- Carries the lift-off pan support of an analytical balance, and holds down the upper end of its overload spring.
- Heights count from the shoulder of the 4.5 mm brass stem below it. An M3 tip rises 6 mm above that shoulder.
- Spring: 9 mm outside, 7.4 mm inside. Its upper end must be held central at +2 mm, where it pushes up with 9.8 N.
- Pan support: a conical socket, 6.2 mm wide at +6.5 mm and 4.6 mm at +11.5 mm, with its floor at +11.8 mm. It must sit without side play.
- A fixed collar surrounds the part from +2 to +9.5 mm, its bore narrowing from 14 to 13.7 mm. Keep 2 mm of air; the collar is lowered over the part.
- Under a 20 N push on the pan everything sinks 1.5 mm, and the spring force rises to 11.7 N.
- Spilled water or 70% ethanol may reach it.
- 3,000 a year.

The part has to centre two things, a spring below and a socket above, inside a narrow bore. All its faces are round about one axis, so I turn it from 303 stainless bar, which cuts freely and needs no coating against spills.

- **Taper:** it narrows from 7 to 4.6 mm over 7.5 mm and matches the socket. A straight peg would need clearance, and the pan would shift. The tip ends 0.3 mm below the socket's floor, so the support seats on the taper.
- **Collar:** 9 mm across and 2 mm thick, it covers the whole end of the spring and leaves about 2.5 mm of air to the bore.
- **Spigot:** 7 mm across below the collar, it centres the spring with 0.2 mm play all round.
- **Thread:** M3, 7 mm deep, takes the whole 6 mm tip. The tap drill stops 3 mm below the top, so no liquid can run down through the thread. At least 1.5 mm of steel remains round it.

The part in build123d (millimetres):

```python
"""Cone. The stem's shoulder, from which the brief counts heights, lies at z = 36."""

from math import copysign
from build123d import *

M3 = 3
M4 = 4
M8 = 8
PITCH = {M3: 0.5, M4: 0.7, M8: 1.25}
CONE_Z = 36
CONE_COLLAR = 38
CONE_SEAT = [(3.1, 42.5), (2.3, 47.5)]
ADD = Mode.ADD
CUT = Mode.SUBTRACT
TAP = "tap"
ORIGIN = [(0, 0)]


def level(z):
    return Plane.XY.offset(z)


def outline(corners, inset=0):
    """A sketch through corners (u, v) or (u, v, radius)."""
    with BuildSketch() as sketch:
        with BuildLine():
            Polyline(*[c[:2] for c in corners], close=True)
        make_face()
        for u, v, r in (c for c in corners if len(c) == 3 and c[2]):
            fillet(sketch.vertices().sort_by_distance((u, v, 0))[0], r)
        if inset:
            offset(amount=-inset, kind=Kind.INTERSECTION)
    return sketch.sketch


def pad(plane, shape, depth, draft=0, mode=ADD):
    """Extrudes corners or a sketch from a plane; the draft narrows it on its way."""
    for face in (outline(shape) if isinstance(shape, list) else shape).faces():
        solid = Solid.extrude(face, (0, 0, depth))
        if draft:
            flanks = solid.faces().filter_by(Plane.XY, reverse=True)
            solid = solid.draft(flanks, Plane.XY, draft if depth > 0 else -draft)
        add(plane * solid, mode=mode)


def bosses(plane, places, d, depth, draft=0, mode=ADD):
    with BuildSketch() as circles:
        with Locations(*places):
            Circle(d / 2)
    pad(plane, circles.sketch, depth, draft, mode)


def holes(plane, places, d, depth, draft=0):
    bosses(plane, places, d, depth, draft, CUT)


def turned(profile, mode=ADD):
    """Revolves corners (r, z) about z."""
    revolve((Plane.XZ * outline(profile)).faces(), Axis.Z, mode=mode)


def round_piece(profile):
    with BuildPart() as piece:
        turned(profile)
    return piece.part


CONE_PROFILE = [(0, CONE_Z), (3.5, CONE_Z), (3.5, CONE_COLLAR), (4.5, CONE_COLLAR), (4.5, CONE_COLLAR + 2), (3.5, CONE_COLLAR + 2),
                CONE_SEAT[1], (0, CONE_SEAT[1][1])]
CONE_HOLES = [(TAP, level(CONE_Z), ORIGIN, M3, 7)]
blank = round_piece(CONE_PROFILE)
table = CONE_HOLES

with BuildPart() as piece:
    add(blank)
    for kind, plane, places, d, depth in table:
        holes(plane, places, d, depth)
        if kind == TAP:
            holes(plane, places, d - PITCH[d], depth + copysign(3 * PITCH[d], depth))

result = piece.part
```
